- Carries the front or back edge of a control console, and keeps its electrical gear off a floor that may be wet.
- The console's floor plate is 590 mm wide, 530 mm deep and 3 mm thick, with its underside 70 mm above the hall floor.
- Two cross ties, 40 mm wide and 70 mm high, butt against the part's inner face, flush with the plate's left and right edges.
- The loaded console weighs about 250 kg, half of it on each such part. On an uneven floor the part may touch only at its ends.
- People clean round it and can touch its ends.
- 60 a year.

Rectangular tube, 40 x 70 x 3 mm in S235, stands on edge and gives the 70 mm of height in one piece. It is sawn to 590 mm, the full width of the floor plate, so the plate's edge is held from corner to corner.

If the hall floor touches only the ends, half the console puts about 1.25 kN on a 590 mm span. Even with all of it in the middle, that is 184 N m on 10.7 cm³, or 17 MPa. The 3 mm wall matches the plate that is welded to it.

The ties stop at the inner face, so this tube's ends stay open at the console's sides, where a hand can find them. Their edges are therefore broken by 0.25 mm with a file.

The model, in CadQuery:

```python
"""Plinth rail. Its length runs along z, with the origin at its middle; its 70 mm height, upright in the console, runs along y."""

import cadquery as cq

EDGE_BREAK = 0.25  # on cut edges that a hand can meet, where the piece is too large to tumble
CONSOLE_WIDTH = 590
PLINTH = (40, 70, 3)


def break_edges(cut):
    """Chamfers the level ones among these edges: round a plate's two faces or a tube's ends."""
    return cut.edges("not |Z").chamfer(EDGE_BREAK)


section = PLINTH
length = CONSOLE_WIDTH
dressed = True

width, height, wall = section
bore = (
    cq.Workplane("XY")
    .box(width - 2 * wall, height - 2 * wall, length)
    .edges("|Z")
    .fillet(wall)
)
tube = (
    cq.Workplane("XY")
    .box(width, height, length)
    .edges("|Z")
    .fillet(2 * wall)
    .cut(bore)
)
if dressed:
    tube = break_edges(tube.edges())

result = tube
```
